Design a support for the 24 cables behind one row of a patch panel. Datum: middle of the row, on the flat back of its covers; X across, Y up, Z rearward.

- Mounting, at both ends: two plastic loops, one above the other, with openings 3.4 mm wide at X ±211.9 and 1.6 mm deep from the covers' back. Their tops are at Y 5.5 and -2.5. The upper loop's outer leg, X 213.6 to 216.2, can bear weight. A sprung pawl, X 210.6 to 212.3, has its catch at Y 8.2.
- Terminals: Y ±14.3, out to X ±207.6, 9 mm high. A tool needs 10 mm clear around each axis behind them.
- Room: 450 mm wide, 57 mm deep. Removal by hand must stay within Y ±22.2.

It carries 20 N of tied cable, even at its middle. 40,000 a year.

The tool leaves one place for the shelf: between the terminal rows. Midway, within Y ±2.5, it would be 11.8 mm from both axes unloaded; but 20 N at its middle sags it by about 3 mm, which would leave the lower row only about 9 mm. That is about 1 mm short of the tool's 10 mm. So the shelf lies 1.7 mm above midway, at Y -0.8 to 4.2: the upper row has 10.1 mm, and the lower about 10.5 mm under full load.

It is a channel, 20 mm wide with 5 mm lips turned down, away from the cables. At mid-span 20 x 440 / 4 = 2,200 N·mm on about 14.5 mm³ gives 150 MPa, within mild steel's typical 210. So 1.21 mm DC01 will do, stamped and folded in a progressive die and powder coated. Forty-eight square holes, in pairs 9 mm apart, take cable ties.

The bar is 440 mm long, so its arms pass 11.2 mm outside the last terminals. They reach 38 mm forward to forks that straddle the shelf's level, Y -13 to 12.

Each fork has a tine 2.7 mm wide that drops through the upper loop into the lower one, a slot that seats on the upper loop's outer leg, and a ledge 0.6 mm under the pawl. Lifting 10.2 mm frees the tine, with the fork's top at Y 22.2.

CAD program (CadQuery, mm):

```python
"""Cable bar.

X runs along it, Y toward the panel, Z up; the origin is level with the row's middle, 38 behind the covers' back.
"""

import cadquery as cq

BEND_R = 0.8
PUNCH_R = 0.8
COLUMNS = 4
MODULE_PITCH = 109
BODY_W = COLUMNS * MODULE_PITCH
LOOP_X = 48.4
LOOP_Y = 4
LOOP_T = 3
LOOP_GAP, LOOP_LEGS = (3.4, 1.6), (2.4, 2.6)  # the opening; inner and outer leg
TONGUE_X = 49.1
TONGUE_Y = 8.2
TONGUE_W = 4
PAWL_W = 1.7
PAWL_X = TONGUE_X - TONGUE_W / 2
PAWL_PLAY = 0.6  # over the fork's ledge, for the bar's coat and the pawl's swing
BAR_L, BAR_W, BAR_T, BAR_LIP, BAR_REACH = 440, 20, 1.21, 5, 38
ARM_ROOT, ARM_HEEL, LIP_L = 15, 4, 420
ARM_FOOT, ARM_TOP = -13, 12  # the forks straddle the shelf's level, which keeps it from behind the terminals
TIE_HOLE, TIE_PAIR, TIE_PITCH, TIE_ROWS, TIE_PAIRS = 4, 9, 33.5, 7, 12
SHELF_RISE = 1.7  # above midway between the terminal rows, so that the tool clears the lower one when 20 N sags the shelf by 3
BAR_BEND, SHELF_Z = BEND_R + BAR_T, SHELF_RISE + BAR_LIP / 2 - BAR_T
BAR_PLAY = 0.35
TINE_L = 10
END_MODULE_X = (BODY_W - MODULE_PITCH) / 2


def spread(count, pitch):
    return [(i - (count - 1) / 2) * pitch for i in range(count)]


TIE_HOLES = [(x - side * TIE_PITCH / 4 + dx, side * TIE_ROWS / 2) for side in (-1, 1)
             for x in spread(TIE_PAIRS, TIE_PITCH) for dx in spread(2, TIE_PAIR)]


def rounded(points, corners):
    """Sketch of a polygon with some corners rounded, each given as (x, y, radius)."""
    sketch = cq.Sketch().polygon([*points, points[0]])
    for x, y, r in corners:
        sketch = sketch.vertices(cq.selectors.NearestToPointSelector((x, y, 0))).fillet(r).reset()
    return sketch


def bent(corner, legs):
    """Section of a right-angled bend in the bar's sheet: its outer corner and its two signed legs."""
    (u, v), (du, dv) = corner, legs
    su, sv = BAR_T * du / abs(du), BAR_T * dv / abs(dv)
    return rounded(
        [(u, v), (u + du, v), (u + du, v + sv), (u + su, v + sv), (u + su, v + dv), (u, v + dv)],
        [(u + su, v + sv, BEND_R), (u, v, BAR_BEND)],
    )


def bar_fork():
    """A fork's free outline as (x, z, corner radius), from the top round to the foot: ledge for the pawl, tine, slot."""
    leg = END_MODULE_X + LOOP_X + LOOP_GAP[0] / 2
    tine, inner, outer = leg - LOOP_GAP[0] + BAR_PLAY, leg - BAR_PLAY, leg + LOOP_LEGS[1] + BAR_PLAY
    ledge_end, ledge, seat = END_MODULE_X + PAWL_X + PAWL_W + BAR_PLAY, TONGUE_Y - PAWL_PLAY, LOOP_Y + LOOP_T / 2
    return [(ledge_end + BAR_BEND, ARM_TOP, PUNCH_R), (ledge_end, ledge, 0), (tine, ledge, 0), (tine, seat - TINE_L, PUNCH_R),
            (inner, seat - TINE_L, PUNCH_R), (inner, seat, 0), (outer, seat, 0), (outer, ARM_FOOT, PUNCH_R)]


def bar_arm():
    """An arm's lower and upper edge as (y, z), each from the shelf to the fork."""
    root, apex, base = ARM_ROOT / 2, BAR_REACH - 2 * BAR_BEND, SHELF_Z + BAR_BEND
    return ([(root, base), (root + BAR_BEND, base), (apex, ARM_FOOT)], [(-root, base), (-root, SHELF_Z + ARM_HEEL), (apex, ARM_TOP)])


end, (lower, upper) = BAR_L / 2, bar_arm()
bar = cq.Workplane("XZ").placeSketch(bent((end, SHELF_Z), (-end, ARM_HEEL))).extrude(ARM_ROOT / 2, both=True)
for side in (-1, 1):  # lips turn down, away from the cables
    lip = bent((side * BAR_W / 2, SHELF_Z + BAR_T), (-side * BAR_W / 2, -BAR_LIP))
    bar = bar.union(cq.Workplane("YZ").placeSketch(lip).extrude(LIP_L / 2))

arm = cq.Workplane("YZ", origin=(end, 0, 0)).polyline([*lower, *reversed(upper)]).close().extrude(-BAR_T)
arm_bend = (
    cq.Workplane("XY", origin=(0, 0, ARM_FOOT))
    .placeSketch(bent((end, BAR_REACH), (-2 * BAR_T, -2 * BAR_BEND)))
    .extrude(ARM_TOP - ARM_FOOT)
)
fork_outline = rounded(
    [(x, z) for x, z, r in bar_fork()] + [(end - BAR_BEND, ARM_FOOT), (end - BAR_BEND, ARM_TOP)],
    [(x, z, r) for x, z, r in bar_fork() if r],
)
fork = cq.Workplane("XZ", origin=(0, BAR_REACH, 0)).placeSketch(fork_outline).extrude(BAR_T)
bar = bar.union(arm).union(arm_bend).union(fork).mirror("YZ", union=True)

tie_holes = (
    cq.Workplane("XY", origin=(0, 0, SHELF_Z))
    .pushPoints(TIE_HOLES)
    .rect(TIE_HOLE, TIE_HOLE)
    .extrude(BAR_T)
    .edges("|Z")
    .fillet(PUNCH_R)
)

result = bar.cut(tie_holes)
```
